A tin robot's leg is a flat steel strip with low flanges along both edges. This part gives it the look of a solid limb, seen from the outer side. Heights are from the top of the sole, depths from the strip's inner face.

- Strip: 0.5 mm thick, 10 mm clear between the flanges, with 0.3 mm radii at their feet. A slot 3.2 mm high cuts through each of these corners, centred at height 17.
- The foot is a hollow shell 9.4 mm high. Its opening for the leg reaches 8.4 mm deep, and the cover's lower end must vanish in it.
- The body's underside moves between heights 27.5 and 30.9 as the toy walks. No gap may show there. The opening in it reaches 8.8 mm deep.
- Owners hold the legs while winding, with about 2.5 N.
- Coated before it is fitted; 100,000 a year.

What is wanted is a light skin, so this is a channel of 0.3 mm DC01: stamped, folded, then tinned and lacquered.

It is 10 mm wide and fits without play between the strip's flanges, which steady it against fingers. Its face stands 8.1 mm from the strip's inner face, 0.3 mm inside the foot's opening. It runs from height 7.5, inside the foot, to 31.3. That is 0.4 mm above the body's underside even at its highest, so no gap opens during a step.

The long edges are bent to a 1 mm inside radius, which looks like a limb and is kind to the hand. The walls stop 0.3 mm short of the strip's flat, clear of its corner radii.

One 3 mm tab on each wall goes through the strip's slot and is folded inward behind it. That is the only bend made after lacquering.

The part in FreeCAD (millimetres):

```python
"""Leg cover."""

import FreeCAD as App
import Part
from FreeCAD import Vector

TIN = 0.3  # thickness of the cover's sheet
PLATE = 0.5  # thickness of the leg's strip
TIN_BEND = 0.15  # inside radius of a tinplate tab
PLATE_BEND = 0.3
TAB_W = 3
TAB_L = 2.2
LEG_X = 6.2
LEG_W = 11
COVER_X, COVER_Z, COVER_R, COVER_TAB_Z = 14.3, (7.5, 31.3), 1, 17

SOLE_ROOT = PLATE + PLATE_BEND  # depth at which the strip's corner radii end; the cover's walls stop here
COVER_W = LEG_W - 2 * PLATE


def near(a, b):
    return abs(a - b) < 1e-4


def rounded_box(x, y, z, corners, radius):
    """A box between pairs of limits, with its edges along y rounded at the given (x, z) corners."""
    box = Part.makeBox(x[1] - x[0], y[1] - y[0], z[1] - z[0], Vector(x[0], y[0], z[0]))
    edges = [e for e in box.Edges
             if any(near(e.CenterOfMass.x, cx) and near(e.CenterOfMass.z, cz) for cx, cz in corners)]
    return box.makeFillet(radius, edges)


def leg_cover():
    """The outer face lies on z = 0; the walls fold up and their tabs fold toward each other.

    y runs up the leg from the tabs' middle, at height 17; z runs inward, and the strip's inner face is at z = 8.1.
    """
    wall = COVER_X - LEG_X  # where a wall would reach the leg's inner face
    top = wall - SOLE_ROOT
    low, high = (z - COVER_TAB_Z for z in COVER_Z)
    outer = COVER_W / 2
    inner = outer - TIN

    # back and walls
    channel = rounded_box((-outer, outer), (low, high), (0, top),
                          [(-outer, 0), (outer, 0)], COVER_R + TIN)
    channel = channel.cut(rounded_box((-inner, inner), (low, high), (TIN, top + 1),
                                      [(-inner, TIN), (inner, TIN)], COVER_R))
    corners = [e for e in channel.Edges
               if near(e.CenterOfMass.z, top)
               and (near(e.CenterOfMass.y, low) or near(e.CenterOfMass.y, high))]
    channel = channel.makeFillet(0.5, corners)

    # a tab with round corners
    tip = inner - TIN_BEND - TAB_L
    side = (-TAB_W / 2, TAB_W / 2)
    tab = rounded_box((tip, outer), side, (top, wall + TIN),
                      [(outer, wall + TIN)], TIN_BEND + TIN)
    tab = tab.cut(rounded_box((tip - 1, inner), side, (top - 1, wall),
                              [(inner, wall)], TIN_BEND))
    corners = [e for e in tab.Edges
               if near(e.CenterOfMass.x, tip) and near(abs(e.CenterOfMass.y), TAB_W / 2)]
    tab = tab.makeFillet(1.2, corners)

    return channel.multiFuse([tab, tab.mirror(Vector(0, 0, 0), Vector(1, 0, 0))]).removeSplitter()


result = leg_cover()
Part.show(result)
```
